- Gives a removable sheet cover on a robot's body one M5 fixing point.
- Stands on a steel platform, to which it may be welded. The screw is 60 mm above the platform and enters square to the cover, whose inner face is the datum.
- Six places on each robot should share one part. At two of them a fixed sheet runs under the cover: a flange on the platform reaching 32 mm inward, and a lip 13 mm high at the datum.
- Someone may lean on the cover: 200 N inward at the screw.
- 1200 a year, indoors, floors washed wet.

The cover needs a thread in mid-air, behind a flange that must pass underneath. A flat plate on edge does both: its foot stands from 34 to 54 mm in, and its front edge starts 19 mm up, clear of the 13 mm lip. The four places without a flange use the same shape, so there is one part to stock.

The 10 mm thickness takes an M5 thread, 12 mm deep, in the front edge. The head ends 9 mm above the screw, and the back slopes down to the foot. Leaning gives 200 x 60 / (10 x 20² / 6) = 18 MPa at the 20 mm foot.

It is laser-cut from S235 with a 10 mm tab for its slot in the platform. The thread is cut from a jig after welding, because weld pull would otherwise shift the hole from the cover's.

CAD program (OpenSCAD, mm):

```openscad
// Cover lug.

$fn = 96;

SHEET = 2;
BEND_R = 2;
SEAM = 1;
PLATFORM = 195;
SILL_TOP = 208;
FOOT_FLANGE = 34;
LUG_SCREW_Z = 255;
POST_T = 10;
TAB_H = 3;
TAB_LEAD = 1;
TAB_LENGTH = 10;
TAB_X = -44;
PITCH = 0.8;  // M5
eps = 0.01;

PANEL_LOW = SILL_TOP + SEAM;
POST_NOTCH = FOOT_FLANGE;  // the fixed sheet's foot flange passes under the lug's front

sill = PANEL_LOW + BEND_R + SHEET + 1 - PLATFORM;
screw = LUG_SCREW_Z - PLATFORM;

// A tab under the plate's foot, with a lead at its tip.
module tab(length) {
    polygon([
        [length / 2, 0],
        [length / 2, -(TAB_H - TAB_LEAD)],
        [length / 2 - TAB_LEAD, -TAB_H],
        [-length / 2 + TAB_LEAD, -TAB_H],
        [-length / 2, -(TAB_H - TAB_LEAD)],
        [-length / 2, 0]
    ]);
}

// Blind thread, down from z = 0: the core hole runs three pitches deeper and ends in the drill's point.
module tapped(d, pitch, depth) {
    core = d - pitch;
    floor_z = depth + 3 * pitch;
    point = core / 2 / tan(59);
    rotate_extrude()
        polygon([
            [0, eps],
            [d / 2, eps],
            [d / 2, -depth],
            [core / 2, -depth],
            [core / 2, -floor_z],
            [0, -floor_z - point]
        ]);
}

// x runs outward to 0 at the cover's inner face, y up from the platform.
module cover_lug() {
    difference() {
        linear_extrude(height = POST_T, center = true)
            union() {
                polygon([
                    [-POST_NOTCH, 0],
                    [-POST_NOTCH, sill],
                    [0, sill],
                    [0, screw + 9],
                    [-24, screw + 9],
                    [-54, 26],
                    [-54, 0]
                ]);
                translate([TAB_X, 0]) tab(TAB_LENGTH);
            }
        translate([0, screw, 0])
            rotate([0, 90, 0])
                tapped(5, PITCH, 12);
    }
}

cover_lug();
```
